Design the pin that joins a hydraulic cylinder's eye to two welded lugs on a tunnel drilling rig. The eye is 80 mm wide and each lug 25 mm thick, all bored 40 mm, with 1 mm of play on each side of the eye, so the lugs' outer faces are 132 mm apart. The hardest-working cylinder pushes with 305 kN at the pumps' peak pressure while the joint rocks slowly in water and grit; fitters must be able to change the pin underground with hand tools, and 640 are needed a year.

The bore fixes the diameter, so the load has to be met by the steel. In double shear, 305 kN over 2 × 1,252 mm² is 122 MPa, which is easy. Bending is not: half the load at 33.5 mm, from mid-lug to the quarter point of the eye, gives 5.1 kNm, or about 820 MPa on a 40 pin. Structural steel would bend. I take 42CrMo4, turned from bar, hardened, ground to 39.92 and coated against rust. The heat treatment must give a yield above that figure.

One end has a 54 head, 8 thick. The other has a DIN 471 groove that starts 136 from the head, so the circlip has 4 of float on lugs that are exactly to size. Welded ones need it: each plate can be up to 1.3 too thick and welding can spread them by another 1, so they may stand 3.6 wider. A groove with only 0.3 of float would then lie 3.3 inside the lug, where no circlip can go in; this one still has 0.4 to spare. However the pin slides in its float, both lugs stay on the full shank. A 7 mm tail backs the groove, and 1 mm chamfers lead the pin in. With the circlip off, it drives out towards its head.

CAD program (FreeCAD, mm):

```python
"""Clevis pin."""

import FreeCAD as App
import Part
from FreeCAD import Vector

PLAY = 0.08  # pins and shafts in their bores
END_PLAY = 1  # between an eye and each of its lugs
LEAD_IN = 1
CIRCLIP = {40: (37.5, 1.85, 1.75, 4.4), 50: (47, 2.15, 2, 5.1), 60: (57, 2.15, 2, 5.8),
           70: (67, 2.65, 2.5, 6.6), 90: (86.5, 3.15, 3, 8.2)}  # DIN 471: groove, its width, thickness, back
PIN_HEAD, PIN_RIM, PIN_TAIL, PIN_FLOAT = 8, 7, 9, 0.3
LUG_T = 25
EYE_D = 40
EYE_W = 80
LUG_AT = EYE_W / 2 + END_PLAY + LUG_T / 2
LUG_SPREAD = 3.7  # thick plate (1.3 a lug) and welding (1) can set the lugs' outer faces 3.6 wider


def turned(corners):
    """A round piece about Z; corners are (radius, z)."""
    points = [Vector(x, 0, z) for x, z in corners]
    face = Part.Face(Part.makePolygon(points + points[:1]))
    return face.revolve(Vector(0, 0, 0), Vector(0, 0, 1), 360)


def grooved_end(d, z, way=-1):
    """Corners of a shaft's end with a DIN 471 groove, from the axis to the flank at z; the end looks along way."""
    (groove, width, *_), r, c = CIRCLIP[d], (d - PLAY) / 2, LEAD_IN
    return [(x, z + way * out) for x, out in ((0, PIN_TAIL), (r - c, PIN_TAIL), (r, PIN_TAIL - c), (r, width), (groove / 2, width), (groove / 2, 0), (r, 0))]


def pin(d, grip):
    """A headed pin, hardened and ground. The head bears on z = 0 and the shank points to +Z."""
    r, head, c = (d - PLAY) / 2, d / 2 + PIN_RIM, LEAD_IN
    return turned([*grooved_end(d, grip + PIN_FLOAT, 1), (r, 0), (head, 0), (head, c - PIN_HEAD), (head - c, -PIN_HEAD), (0, -PIN_HEAD)])


def make_clevis_pin():
    return pin(EYE_D, 2 * LUG_AT + LUG_T + LUG_SPREAD)


result = make_clevis_pin()
Part.show(result)
```
